A toy spider has four glowing eyes, and each needs a clear lens; that makes 800,000 a year. The lens closes an oval opening, 13.75 × 7.35 mm, in a black face wall 1 mm thick. Take the wall's outer face as z = 0, with z outward. A low rim surrounds the opening outside, 0.4 mm high and sloping away from the lens.

The lens is put in from behind. An LED on a board behind it lights it, and it should look like an eye and not like a plain window, also when dark. It may stand out by 1 mm and reach 3 mm behind the face. A child will poke and pick at it, so it must not come out forwards. Indoor use, with some water mist nearby.

Clear polystyrene moulds cheaply and takes the polish of the mould, so I use it here. The body is an oval of 13.6 × 7.2 mm, 0.075 mm smaller all round than its opening. The front is domed up to a small flat and stands 0.7 mm proud, which leaves little for a fingernail to catch.

Two ears on the long sides, each 3 mm wide, reach 0.4 mm past the oval and lie against the wall's back. They stop the lens from being pulled out forwards. Against a push inward only the cement holds it, and that needs a test.

The gate enters an ear, where its mark is hidden. The back is hollowed to z = -0.8, so the middle is 1.5 mm thick. A ring of 4.2 mm diameter and 0.5 mm height stands on the back and shows through as a pupil.

CAD program (CadQuery, mm):

```python
"""Eye lens."""

import math
import cadquery as cq

WALL = 1
LENS_A = 6.8
LENS_B = 3.6
LENS_RING_D = 4.2


def oval(grow, z0, z1):
    return cq.Workplane("XY", origin=(0, 0, z0)).ellipse(LENS_A + grow, LENS_B + grow).extrude(z1 - z0)


# two ears behind the wall, so that it cannot come out forwards
ears = (
    cq.Workplane("XY", origin=(0, 0, -WALL - 0.8))
    .rect(3, 2 * (LENS_B + 0.4))
    .extrude(0.8)
    .edges("|Z")
    .fillet(0.6)
)

sections = [
    cq.Wire.makeEllipse(
        LENS_A - 1.3 * f, LENS_B - f, cq.Vector(0, 0, z), cq.Vector(0, 0, 1), cq.Vector(1, 0, 0)
    )
    for z, f in ((-0.2, 0), (0.35, 0.8), (0.7, 2.4))
]
dome = cq.Workplane(obj=cq.Solid.makeLoft(sections))

# a ring that shows through it
draft = 0.5 * math.tan(math.radians(15))
ring = (
    cq.Workplane("XZ")
    .polyline([
        (LENS_RING_D / 2 - 0.8, -0.8),
        (LENS_RING_D / 2, -0.8),
        (LENS_RING_D / 2 - draft, -1.3),
        (LENS_RING_D / 2 - 0.8 + draft, -1.3),
    ])
    .close()
    .revolve(360, (0, 0, 0), (0, 1, 0))
)

result = (
    ears
    .union(oval(0, -WALL, -0.2))
    .union(dome)
    .cut(oval(-1.1, -WALL - 0.8, -0.8))
    .union(ring)
)
```
